On the right side of a cabinet's hood is an opening through which the gas filter is changed. It needs a removable cover that also lets the hood breathe.

- Opening: 370 mm long, 140 mm high, in a flat wall of 1.5 mm sheet; its centre is the datum
- Free wall round it, from the centre: 212 mm to the front, 222 mm to the rear, 84 mm up, 78 mm down. Beyond lie buttons, a mains inlet, a valve handle and the hood's lower edge
- Up to 60 L/min of spent nitrogen leaves the hood here, with about 11 W of heat from a power supply, and must not build up pressure
- No finger may reach in
- Off and on again from outside, with the cabinet in its place
- Visible, wiped with gloved hands
- 120 a year

Nothing here carries load, so a flat plate is enough: 410 x 154 mm, laser-cut from 1.5 mm 304 sheet and polished to match a hood that is wiped. It needs no bend and no tool.

It overlaps the opening by 20 mm at each end and 7 mm above and below, and stays inside the free wall on all sides. The four M4 screws sit in the wider end laps, 11 mm outside the opening, where the wall has room for nuts fixed in the sheet. They are therefore worked from outside only.

Fifteen slots, 44 x 4 mm, let gas and heat out. Together they open about 2,590 mm². At 60 L/min the gas leaves with 0.001 / 0.00259 = 0.39 m/s, too slow to raise the pressure in the hood noticeably. At 4 mm wide they stop a finger.

The plate's corners are rounded to 6 mm, so that they do not catch gloves or cloths.

The model, in CadQuery:

```python
"""Service cover. Spent nitrogen and the supply's heat leave by its slots."""

import cadquery as cq

SHEET = 1.5
CLEAR = {3: 3.4, 4: 4.5, 5: 5.5, 6: 6.6, 8: 9}
COVER, COVER_SCREWS, COVER_R = (410, 154), (392, 100), 6
COVER_VENT, COVER_VENT_PITCH, COVER_VENTS = (44, 4), (54, 10), (3, 5)

cover = (
    cq.Workplane("XY")
    .box(*COVER, SHEET, centered=(True, True, False))
    .edges("|Z")
    .fillet(COVER_R)
    .faces(">Z")
    .workplane(origin=(0, 0, 0))
    .rarray(*COVER_VENT_PITCH, *COVER_VENTS)
    .slot2D(*COVER_VENT)
    .cutThruAll()
    .faces(">Z")
    .workplane(origin=(0, 0, 0))
    .rarray(*COVER_SCREWS, 2, 2)
    .hole(CLEAR[4])
)

result = cover
```
